This piece closes the front of a paint atomizer and blows air round the spinning cup, to carry the droplets forward and set the width of the spray. It has to pass 850 Nl/min at about 2.5 bar, part of it with a twist.

Zero is its rear end. The plastic cover holds it from in front: a bore of 68.4 mm up to a ledge at 5 mm, then 62.7 mm up to 13.3. That joint must be tight. An inner sleeve, 48 mm across at its end, presses from behind at 12.5 mm. Air arrives between the two, past a cone that is 60 mm across at zero and narrows forward.

The cup is about 44 mm across at 12.5 and 47.5 at 15.5, and its rim at 20.5 has to stay free. Operators wipe the front every shift and clear its openings with wire. Yearly quantity 100.

Wire and wiping would soon wear soft metal, so the tip is stainless steel, turned from tube and then drilled in a jig.

72 holes of 0.7 mm give 28 mm², which passes the 850 Nl/min. Half are straight, on radius 26.4. The other half, on radius 27.7, slant 35 degrees along the circle and give the air its twist. The two rows are offset by 5 degrees, with about 0.7 mm of metal between holes. The front wall is only 3 mm thick, which keeps the drilling short.

Its throat opens from 46.8 to 50 mm, 1.3 mm clear of the cup at the front. The face ends at 15.5 mm, so the rim stands 5 mm free.

A flange of 68.3 mm, 5 mm thick, seats on the cover's ledge, with an O-ring round it. The rear inner edge has a 1.5 mm chamfer, which lets the air in past the sleeve's cone.

The part in build123d (millimetres):

```python
"""Shroud tip."""

import math
from typing import NamedTuple
from build123d import *

DOWN = (0, 0, -1)
POINT = math.tan(math.radians(31))  # height of a 118 degree drill point, per mm of radius


class Drilled(NamedTuple):
    """A hole. It ends in the drill's "point", or is "flat" or "through"; tap is (diameter, pitch, depth)."""

    at: tuple
    along: tuple
    d: float
    depth: float
    end: str = "point"
    tap: tuple = ()
    ream: bool = False
    sink: float = 0


def polar(r, angle, z=0.0):
    return (r * math.cos(math.radians(angle)), r * math.sin(math.radians(angle)), z)


def spaced(count, first=0):
    return [first + 360 * k / count for k in range(count)]


def section(points):
    """Half a turned piece from (r, z) corners; a third number rounds the corner, or chamfers it if negative."""
    with BuildSketch(Plane.XZ) as sketch:
        Polygon(*[p[:2] for p in points], align=None)
        for r, z, size in (p for p in points if len(p) == 3):
            corner = sketch.vertices().sort_by_distance((r, z, 0))[0]
            fillet(corner, size) if size > 0 else chamfer(corner, -size)
    return sketch.sketch


def cutter(hole):
    """The room that a hole takes."""
    r = hole.d / 2
    mouth = hole.tap[0] / 2 if hole.tap else r
    points = [(0, 0), (hole.sink / 2, 0), (mouth, hole.sink / 2 - mouth)] if hole.sink else [(0, 0), (mouth, 0)]
    if hole.tap:
        points.append((mouth, hole.tap[2]))
    if hole.tap and hole.tap[2] < hole.depth:
        points += [(r, hole.tap[2]), (r, hole.depth)]
    elif not hole.tap:
        points.append((r, hole.depth))
    points.append((0, hole.depth + r * POINT * (hole.end == "point")))
    outline = Face(Wire.make_polygon([polar(x, 50, z) for x, z in points]))
    return Plane(hole.at, z_dir=hole.along) * Solid.revolve(outline, 360, Axis.Z)


def cutters(holes):
    return [cutter(hole) for hole in holes]


GROOVE_DEPTH = 1.2
GROOVE_W = 2


def groove(r, floor, z, w=GROOVE_W):
    """The four corners of an O-ring groove at height z, upward."""
    return [(r, z - w / 2), (floor, z - w / 2), (floor, z + w / 2), (r, z + w / 2)]


CUP_R = 25
TIP_H = 15.5
TIP_R = 31.3
TIP_FLANGE_R = 34.15
TIP_FLANGE = 5
TIP_WALL = 3
TIP_BORE_R = 29.7
TIP_THROAT_R = 23.4
AIR_HOLES, STRAIGHT_R, SWIRL_R = 36, 26.4, 27.7
AIR_HOLE_D, SWIRL = 0.7, 35  # 72 holes pass 850 Nl/min at 2.5 bar
TIP_INLET = 1.5  # this chamfer lets the shaping air in past the inner shroud's cone
TIP = [
    (TIP_BORE_R, 0, -TIP_INLET), (TIP_FLANGE_R, 0, -0.3), *groove(TIP_FLANGE_R, TIP_FLANGE_R + 0.05 - GROOVE_DEPTH, TIP_FLANGE / 2), (TIP_FLANGE_R, TIP_FLANGE, -0.3), (TIP_R, TIP_FLANGE),
    (TIP_R, TIP_H - 1.2, 0.6), (28.6, TIP_H), (CUP_R, TIP_H), (TIP_THROAT_R, TIP_H - TIP_WALL), (TIP_BORE_R, TIP_H - TIP_WALL),
]


def swirl_hole(angle):
    along = Vector(polar(math.sin(math.radians(SWIRL)), angle + 90, -math.cos(math.radians(SWIRL))))
    return Drilled(tuple(Vector(polar(SWIRL_R, angle, TIP_H)) - along * 0.5), tuple(along), AIR_HOLE_D, 1 + TIP_WALL / -along.Z, "through")


TIP_HOLES = [
    *(Drilled(polar(STRAIGHT_R, angle, TIP_H), DOWN, AIR_HOLE_D, TIP_WALL, "through") for angle in spaced(AIR_HOLES, 5)),
    *map(swirl_hole, spaced(AIR_HOLES)),
]
profile = TIP
holes = TIP_HOLES

with BuildPart() as piece:
    revolve(section(profile), Axis.Z)
    if holes:
        add(cutters(holes), mode=Mode.SUBTRACT)

result = piece.part
```
